An encoder counts turns by comparing the angles of geared magnets. We need its 18-tooth wheel.

A PA6 gear of 17 teeth, module 1, 20°, thinned 0.15 at the pitch line, drives it at 17.5 mm centres; its teeth lie from 0.5 to 3.5 above the datum. The wheel turns on a fixed 3 mm stainless pin that ends 4.9 above the datum. The wall below is at -0.1. A plate from 3.9 to 5.9, with a 10 mm hole on the axis, keeps the wheel on its pin. A 6 x 2.5 magnet must end at 7.8, below a sensor.

Each turn of the driver shifts this wheel's reading by 20°, so errors should stay well below half of that. It runs dry at up to 95 rpm and about 65 °C, with no load but friction. One per drive, 1,000 drives a year.

Half a step is 10°, which is generous. With the teeth thinned by 0.15 on both gears, the backlash is 0.3/9 rad, or 1.9°. Moulded teeth are therefore accurate enough, and the play keeps the pair from binding as it warms.

I choose PBT with 30% glass because it takes up little moisture, so the bore and teeth hold their size. It also pairs well with the PA6 driver.

The bore is 3.2 on the 3 mm pin, free to turn without grease. The teeth span 0.5 to 3.5, which leaves 0.4 mm under the retaining plate. A 9 mm hub with 1° of draft rises through the plate's hole.

At its top a 6.1 mm pocket holds the bonded magnet. The pocket's floor is at 5.3, so the pin ends 0.4 mm short of the magnet and can't lift it.

The part in build123d (millimetres):

```python
"""Encoder wheel 18."""

import math
from collections import namedtuple
from build123d import *

LEAD = 0.3  # lead-in of the magnet's pocket
Gear = namedtuple("Gear", "module teeth shift backlash")
ENCODER_18 = Gear(1, 18, 0, 0.15)
PRESSURE_ANGLE = 20
GLUE_GAP = 0.1  # play of the bonded seats


def tip_d(gear):
    return gear.module * (gear.teeth + 2 + 2 * gear.shift)


def polar(p, distance, angle):
    return p[0] + distance * math.cos(math.radians(angle)), p[1] + distance * math.sin(math.radians(angle))


ENCODER_FOOT, ENCODER_TEETH_W, ENCODER_HIGH, ENCODER_HUB_D, ENCODER_HUB_R = 0.5, 3, 7.8, 9, 0.8
MAGNET_D, MAGNET_T = 6, 2.5  # magnetised across
PIN_D = 3
PIN_PLAY = 0.2
DRAFT = 1
BASE = (Align.CENTER, Align.CENTER, Align.MIN)
HANGING = (Align.CENTER, Align.CENTER, Align.MAX)


def above(spots, z):
    """Places for features that are cut down from the level z."""
    return Locations(*[(x, y, z) for x, y in spots])


def seat(d, depth, lead=LEAD):
    """A flat-bottomed bore with its lead-in."""
    pocket(d, depth)
    Cone(d / 2, d / 2 + lead, lead, align=HANGING, mode=Mode.SUBTRACT)


def pocket(d, depth):
    Cylinder(d / 2, depth, align=HANGING, mode=Mode.SUBTRACT)


def step(d, start, end):
    """A cylinder of this diameter between two levels."""
    with Locations((0, 0, start)):
        Cylinder(d / 2, end - start, align=BASE)


def rims(part, *places):
    """The circular edges of the part at these (diameter, level)."""
    circles = part.edges().filter_by(GeomType.CIRCLE)
    return [e for e in circles for d, z in places if abs(e.radius - d / 2) < 1e-4 and abs(e.arc_center.Z - z) < 1e-4]


def toothed(gear):
    """The outline of an involute gear, with a tooth on +x."""
    alpha = math.radians(PRESSURE_ANGLE)
    pitch_r, tip_r = gear.module * gear.teeth / 2, tip_d(gear) / 2
    base_r, root_r = pitch_r * math.cos(alpha), tip_r - 2.25 * gear.module
    thickness = gear.module * (math.pi / 2 + 2 * gear.shift * math.tan(alpha)) - gear.backlash

    def half(r):  # half the angle that a tooth takes at this radius
        angle = math.acos(min(base_r / r, 1))
        return math.degrees(thickness / (2 * pitch_r) + math.tan(alpha) - alpha - math.tan(angle) + angle)

    root_fillet = 0.3 * gear.module
    start_r = max(base_r, root_r + root_fillet)
    radii = [start_r + (tip_r - start_r) * (k / 4) ** 1.5 for k in range(5)]
    flank = [(root_r, half(root_r) + math.degrees(0.8 * root_fillet / root_r)), (root_r + 0.35 * root_fillet, half(root_r + root_fillet) + math.degrees(0.3 * root_fillet / root_r))]
    flank += [(r, half(r)) for r in radii]
    pitch, edges = 360 / gear.teeth, []
    for middle in (k * pitch for k in range(gear.teeth)):
        rising = [polar((0, 0), r, middle - a) for r, a in flank]
        falling = [polar((0, 0), r, middle + a) for r, a in reversed(flank)]
        edges += [Edge.make_spline([Vector(p) for p in rising]),
                  Edge.make_three_point_arc(rising[-1], polar((0, 0), tip_r, middle), falling[0]),
                  Edge.make_spline([Vector(p) for p in falling]),
                  Edge.make_three_point_arc(falling[-1], polar((0, 0), root_r, middle + pitch / 2), polar((0, 0), root_r, middle + pitch - flank[0][1]))]
    return Face(Wire(edges))


def encoder_gear(gear):
    """A gear with a hub, into which its magnet is bonded."""
    with BuildPart(mode=Mode.PRIVATE) as blank:
        step(ENCODER_HUB_D, 0, ENCODER_FOOT)
        extrude(Plane.XY.offset(ENCODER_FOOT) * toothed(gear), amount=ENCODER_TEETH_W)
        with BuildSketch(Plane.XY.offset(ENCODER_FOOT + ENCODER_TEETH_W)):
            Circle(ENCODER_HUB_D / 2)
        extrude(amount=ENCODER_HIGH - ENCODER_FOOT - ENCODER_TEETH_W, taper=DRAFT)
        fillet(rims(blank, (ENCODER_HUB_D, ENCODER_FOOT + ENCODER_TEETH_W)), ENCODER_HUB_R)
        fillet(rims(blank, (ENCODER_HUB_D, ENCODER_FOOT)), ENCODER_HUB_R / 2)
        with above([(0, 0)], ENCODER_HIGH):
            seat(MAGNET_D + GLUE_GAP, MAGNET_T)
    return blank.part


with BuildPart() as gear:
    add(encoder_gear(ENCODER_18))
    Hole((PIN_D + PIN_PLAY) / 2)

result = gear.part
```
